- Joins a servo's shaft to the wave generator of a strain-wave reducer, and gives the grease seal a running surface.
- Datum: the reducer's mounting face, z toward its output.
- Motor: shaft 22 mm, from a shoulder 28 across at z −33 to z 15, with a 6 mm key from z −30 to 13; its pilot ends at z −34.
- Lip seal 35 × 50 × 8, from z −22 to −14.
- Wave generator hub: bore 34, from z 32 to 40, four M5 screws on a 45 mm circle, at 45° to the key, entering from z 40.
- An end washer enters the bore by 2 mm at z 40, 21.9 across; it is set in flange sealant, and drawn down by a screw in the shaft.
- Torque 15 N m at peak, 3000 rpm, in grease on the output side.
- 300 a year.

The seal's lip runs at π × 0.035 × 50 = 5.5 m/s, so the journal must be hard, smooth and true to the hub's seat. That calls for C45, turned, with the journal hardened and then ground together with the pilot.

The sleeve is 73 long and starts on the shaft's shoulder, 1 mm clear of the motor's pilot; the end screw clamps it there. At 35 across it leaves 3.7 mm over the 2.8 mm deep keyway. The keyway is broached right through, the simplest cut; the end washer, in its sealant, shuts the open end, or grease would pass inside the lip seal to the motor.

A collar 56 across and 8 thick backs the wave generator's hub and holds the four M5 threads. Above it, a 34 mm pilot centres the hub over its full 8 mm. The key carries 15 / 0.011 = 1.4 kN, about 15 MPa on its flank.

The model, in CadQuery:

```python
"""Shoulder adapter."""

import cadquery as cq

FIT = 0.03  # a pilot is so much under its bore, which is gauged to ISO 286 H7
LEAD = 0.5  # lead-in chamfer
KEY = (6, 2.8)  # DIN 6885: width, depth in the hub

PILOT_H = 6
SHAFT = 22
WAVE_Z = 32
WAVE_WEB = 8
WAVE_CIRCLE = 45
WAVE_SCREW = 5
FLOOR = 26
FLANGE_T = 14
SEAL_D = 35  # the journal on which the lip seal runs
COLLAR_D = 56
PILOT_D = 34
COLLAR_T = 8

z0 = PILOT_H + 1 - FLOOR - FLANGE_T
top = WAVE_Z + WAVE_WEB

journal = (
    cq.Workplane("XY", origin=(0, 0, z0))
    .circle(SEAL_D / 2)
    .extrude(WAVE_Z - COLLAR_T - z0)
    .faces("<Z")
    .chamfer(1)
)
collar = (
    cq.Workplane("XY", origin=(0, 0, WAVE_Z - COLLAR_T))
    .circle(COLLAR_D / 2)
    .extrude(COLLAR_T)
    .edges("%CIRCLE")
    .chamfer(LEAD)
)
pilot = (
    cq.Workplane("XY", origin=(0, 0, WAVE_Z))
    .circle((PILOT_D - FIT) / 2)
    .extrude(WAVE_WEB)
    .faces(">Z")
    .chamfer(LEAD)
)

part = journal.union(collar).union(pilot)

# bore, with a lead-in at both ends
part = part.faces(">Z").workplane().hole(SHAFT)
part = part.edges("%CIRCLE").edges(cq.selectors.RadiusNthSelector(0)).chamfer(LEAD)

keyway = (
    cq.Workplane("XY", origin=(0, 0, z0))
    .box(SHAFT / 2 + KEY[1], KEY[0], top - z0, centered=(False, True, False))
)
part = part.cut(keyway)

# tapped holes through the collar
result = (
    part.copyWorkplane(cq.Workplane("XY", origin=(0, 0, WAVE_Z)))
    .polarArray(WAVE_CIRCLE / 2, 45, 360, 4)
    .hole(WAVE_SCREW, COLLAR_T)
)
```
